In a soft robot leg the air muscle pulls its lower plug upward. This part takes that pull and hands it to the rubber leg above. Datum: the face that the plug bears on, up positive.

- The plug's head is 15 mm across, with a pilot 8.7 mm across and 2 long that must be centred.
- The rest of the muscle, up to 8 mm across, passes through the part for assembly.
- A rubber foot with a 14.1 mm socket is stretched over the first 7 mm and has to grip.
- A silicone cap surrounds the part from 11 to 19 mm and must not come off it. The cap is 27 mm across.
- At 19 mm stand three bead cells, between radii 6.75 and 11, which carry the load.
- Vacuum ports run through the cap at 16 mm and are 2.3 mm across.
- Pull: 80 N.
- 30 a year.

A plain tube would press on the rubber inside the cells instead of on them. So the neck ends in a flange 22 mm across, which reaches the cells' outer radius of 11. It lies from 12 to 13.5 mm, below the vacuum ports, with 1 mm of the cap's rubber under it. Nine 2 mm holes let the silicone run through and lock.

The flange is 1.5 mm thick. Even with all 80 N on the part outside the tube, the bending stress at its root is about 8 MPa.

The tube is 15 mm across, to match the plug's head and stretch the foot's socket by 6%. Its 9 mm bore passes the muscle and centres the pilot with 0.15 mm a side; a 0.5 mm chamfer leads it in.

Sintered PA12 suits the job because silicone cures on it. Thirty fine flutes, 0.25 mm deep, run up the outside and stop 0.5 mm short of the cap.

CAD program (OpenSCAD, mm):

```openscad
// Ankle neck. The dark neck at the ankle, from the end that the ported plug bears on to its flange in the ankle cap.

$fn = 96;

NECK_AT = 108;
NECK_D = 15;
// the fine ribbing of the dark necks
FLUTES = 30;
FLUTE_R = 0.5;
FLUTE_DEPTH = 0.25;
FLUTE_LAND = 0.5;
PORT_LEAD_IN = 0.3;
FLANGE_D = 22;
FLANGE = 1.5;
ANKLE_FLANGE_AT = 105.5;
KEY_HOLES = 9;
KEY_HOLE_D = 2;
KEY_HOLE_R = 9;
NECK_BORE_D = 9;  // passes the blind plug and the bindings with their knots
// its length between the plugs, and the blind plug's shoulder
MUSCLE = 90;
TOP_HEAD_AT = 11;
SHANK = 8;
PILOT = 2;
LEAD_IN = 0.5;
PILOT_AT = TOP_HEAD_AT + 2 * SHANK + MUSCLE;
BOTTOM_HEAD_AT = PILOT_AT + PILOT;
eps = 0.01;

// A neck's flange, from z upward; the cap's rubber runs through its holes.
module flange(z) {
    translate([0, 0, z])
        linear_extrude(FLANGE)
            difference() {
                circle(d = FLANGE_D);
                for (i = [0 : KEY_HOLES - 1])
                    rotate(i * 360 / KEY_HOLES)
                        translate([KEY_HOLE_R, 0])
                            circle(d = KEY_HOLE_D);
            }
}

module flutes(low, high) {
    for (i = [0 : FLUTES - 1])
        rotate((i + 0.5) * 360 / FLUTES)
            translate([NECK_D / 2 + FLUTE_R - FLUTE_DEPTH, 0, low])
                cylinder(r = FLUTE_R, h = high - low);
}

// The bore through the neck, with a lead-in at each end.
module bore(length) {
    r = NECK_BORE_D / 2;
    rotate_extrude()
        polygon([
            [0, -eps],
            [r + LEAD_IN + eps, -eps],
            [r, LEAD_IN],
            [r, length - PORT_LEAD_IN],
            [r + PORT_LEAD_IN + eps, length + eps],
            [0, length + eps]
        ]);
}

length = BOTTOM_HEAD_AT - ANKLE_FLANGE_AT;

difference() {
    union() {
        cylinder(d = NECK_D, h = length);
        flange(length - FLANGE);
    }
    bore(length);
    flutes(-eps, BOTTOM_HEAD_AT - NECK_AT - FLUTE_LAND);
}
```
